Wire spools on our welding robot need a turning hub with a light brake, so that the spool doesn't run on when the wire stops.

Levels run outward along a fixed 20 mm steel spindle, from the cork brake disc (68 mm in diameter) that the hub presses on. The spindle ends at 102, where a screw holds a 33 mm washer.

A spring, 27 mm outside, pushes with 170 N between that washer and level 76. It stands on a loose 2 mm washer, 28.5 mm in diameter.

The spool lies from level 8 to 110. Its bore is 50.5 to 53 mm, and it is driven by an 8 mm pin 44.5 mm off the axis. A hand nut, M48 x 3 and 14 mm long, holds it from level 110.

A full spool weighs 16 kg. If someone pulls on it, the hub must not lift off its brake by more than 1 mm. It runs dry in welding dust. 300 a year.

The hub turns slowly on a dry steel spindle, so acetal needs neither bushes nor oil. The spool's weight on 74 mm of bore is only 157 / (20 x 74) = 0.1 MPa. It is turned from bar, as this volume needs no mould.

A 110 mm flange, 8 mm thick, bears on the cork and locates the spool. It holds the drive pin in a reamed hole at 44.5 mm. The body is 50 mm, to enter the smallest spool bore. Its end is reduced to 48 mm and threaded from level 107, so the nut can still pull up on the spool at 110.

Inside, the 20.2 mm bore runs on the spindle. It opens to 29 mm at level 74, which seats the loose washer and the spring. At level 101.5 it opens again to 34 mm. That last step lies 0.5 mm under the spindle's end washer, which therefore catches the hub if it is pulled.

At a friction of 0.3, the cork gives a drag of 170 x 0.3 x 0.024 = 1.2 N·m.

The part in build123d (millimetres):

```python
"""Spool hub. Levels here are 188 more than the brief's: the face that bears on the cork lies at 188."""

import math
from typing import NamedTuple
from build123d import *

STOCK = 3  # machining allowance on castings
METRIC = {3: (0.5, 3.4, 5.5, 2.5), 4: (0.7, 4.5, 7, 3), 5: (0.8, 5.5, 8.5, 4), 6: (1, 6.6, 10, 5), 8: (1.25, 9, 13, 6),
          10: (1.5, 11, 16, 8), 12: (1.75, 13.5, 18, 10), 16: (2, 18, 24, 14)}
DRILL_POINT = 0.182
GLAND_PITCH = 1.5  # cable glands, M20 to M32
CUT = Mode.SUBTRACT
CENTRE = [(0, 0)]


def along_z(x=0, y=0):
    return Plane((x, y, 0))


Z = along_z()


def rounded(points):
    """A face through corners (u, v) or (u, v, radius)."""
    corners, turns = [Vector(*p[:2]) for p in points], []
    for k, p in enumerate(points):
        here = corners[k]
        a, b = (corners[k - 1] - here).normalized(), (corners[(k + 1) % len(points)] - here).normalized()
        r, half = p[2] if len(p) > 2 else 0, math.radians(a.get_angle(b)) / 2
        turns.append([here + a * (r / math.tan(half)), here + (a + b).normalized() * (r / math.sin(half) - r), here + b * (r / math.tan(half))] if r else [here])
    return joined(turns)


def joined(turns):
    edges = []
    for turn, following in zip(turns, turns[1:] + turns[:1]):
        if len(turn) == 3:
            edges.append(Edge.make_three_point_arc(*turn))
        if (turn[-1] - following[0]).length > 1e-6:
            edges.append(Edge.make_line(turn[-1], following[0]))
    return Face(Wire(edges))


def spun(axis, profile):
    return Solid.revolve(axis.location * (Plane.XZ * rounded(profile)), 360, Axis(axis.origin, axis.z_dir))


def spin(axis, profile, mode=Mode.ADD):
    """Revolves a profile of (radius, level[, corner radius]) about an axis."""
    revolve(axis.location * (Plane.XZ * rounded(profile)), Axis(axis.origin, axis.z_dir), mode=mode)


class Holes(NamedTuple):
    """kind: drill, spot (flat-bottomed), tap or ream. Blind ones end in the drill's point. sink: (diameter, level) of a counterbore."""
    axis: Plane
    at: list
    d: float
    mouth: float
    floor: float
    kind: str = "drill"
    blind: bool = False
    sink: tuple = None
    point: float = DRILL_POINT

    @property
    def up(self):
        return math.copysign(1, self.mouth - self.floor)

    @property
    def pitch(self):
        return METRIC.get(self.d, [GLAND_PITCH])[0]

    @property
    def pilot(self):
        """Diameter and end of the drilled hole."""
        if self.kind == "tap":
            return round(self.d - self.pitch, 2), self.floor - self.up * 2 * self.pitch * self.blind
        if self.kind == "ream":
            return round(self.d - 0.15, 2), self.floor - self.up * self.blind
        return self.d, self.floor

    def solids(self):
        r, (pilot, end) = self.d / 2, self.pilot
        pilot = self.d if self.kind == "ream" else pilot
        profile = [(0, self.mouth)] + ([(self.sink[0] / 2, self.mouth), (self.sink[0] / 2, self.sink[1]), (r, self.sink[1])] if self.sink else [(r, self.mouth)])
        profile += [(r, self.floor), (pilot / 2, self.floor), (pilot / 2, end)] if self.kind == "tap" and self.blind else [(r, end)]
        profile += [(0, end - self.up * pilot * self.point * self.blind)]
        hole = spun(Z, profile)
        return [hole.moved(self.axis.location * Pos(u, v)) for u, v in self.at]

    def threads(self):
        ends = lambda u, v: [tuple(self.axis.from_local_coords((u, v, w))) for w in (self.mouth, self.floor)]
        return [{"male": False, "d": self.d, "pitch": self.pitch, **dict(zip(("from", "to"), ends(u, v)))} for u, v in self.at if self.kind == "tap"]


class Screws(NamedTuple):
    """A set of cap screws: their heads bear at level head, and their thread begins at level face."""
    axis: Plane
    at: list
    m: int
    length: int
    head: float
    face: float

    @property
    def up(self):
        return math.copysign(1, self.head - self.face)

    def tapped(self, through=None):
        tip = self.head - self.up * (self.length + 2 * METRIC[self.m][0])
        return Holes(self.axis, self.at, self.m, self.face, tip if through is None else through, "tap", through is None)

    def clear(self, top=None, to=None):
        """Their clearance holes, counterbored from the level top."""
        sink = None if top is None else (METRIC[self.m][2] + 1 + (self.m > 10), self.head)
        return Holes(self.axis, self.at, METRIC[self.m][1], self.head if top is None else top, self.face if to is None else to, sink=sink)

    def clear_from_behind(self):
        return Holes(self.axis, self.at, METRIC[self.m][1], self.face, self.head)

    def spot_faces(self, d):
        """Seats for their heads in a cast face."""
        return Holes(self.axis, self.at, d, self.head + self.up * (STOCK + 1), self.head, "spot")

    def places(self):
        return [self.axis.location * Pos(u, v, self.head) * Rot(0 if self.up > 0 else 180, 0, 0) for u, v in self.at]


def machine(cuts):
    """Takes seats, flats and holes out of the part that is being built."""
    if cuts:
        add([solid for cut in cuts for solid in cut.solids()], mode=CUT)


def tube_profile(outside, inside, c=0.5):
    """Steps (diameter, from, to), outside and inside, as one profile with chamfered ends."""
    out = [(d / 2, z) for d, a, b in outside for z in (a, b)]
    hole = [(d / 2, z) for d, a, b in inside for z in (a, b)] or [(0, out[0][1]), (0, out[-1][1])]
    def eased(line, way):
        (r0, z0), (r1, z1) = line[0], line[-1]
        return [(r0 + way * c, z0), (r0, z0 + c), *line[1:-1], (r1, z1 - c), (r1 + way * c, z1)] if c and r0 and r1 else line
    return eased(out, -1) + eased(hole, 1)[::-1]


SPOOL_SPAN = (196, 298)
SPOOL_PIN = (44.5, 0)
HUB_D = 50
DRAG_SCREW = Screws(Z, CENTRE, 8, 20, 292, 290)
HUB_THREAD = (48, 3)
HUB_END = SPOOL_SPAN[1] + 14
HUB_BORE, SPRING_SEAT, HUB_STOP = 29, 264, DRAG_SCREW.face - 0.5  # the drag washer catches the hub if it lifts
HUB = tube_profile([(110, 188, SPOOL_SPAN[0]), (HUB_D, SPOOL_SPAN[0], SPOOL_SPAN[1] - 8), (HUB_THREAD[0], SPOOL_SPAN[1] - 8, HUB_END)],
                   [(20.2, 188, SPRING_SEAT - 2), (HUB_BORE, SPRING_SEAT - 2, HUB_STOP), (34, HUB_STOP, HUB_END)])
HUB_CUTS = [Holes(Z, [SPOOL_PIN], 8, SPOOL_SPAN[0], 188, "ream")]
profile = HUB
cuts = HUB_CUTS

with BuildPart() as piece:
    spin(Z, profile)
    machine(cuts)

result = piece.part
```
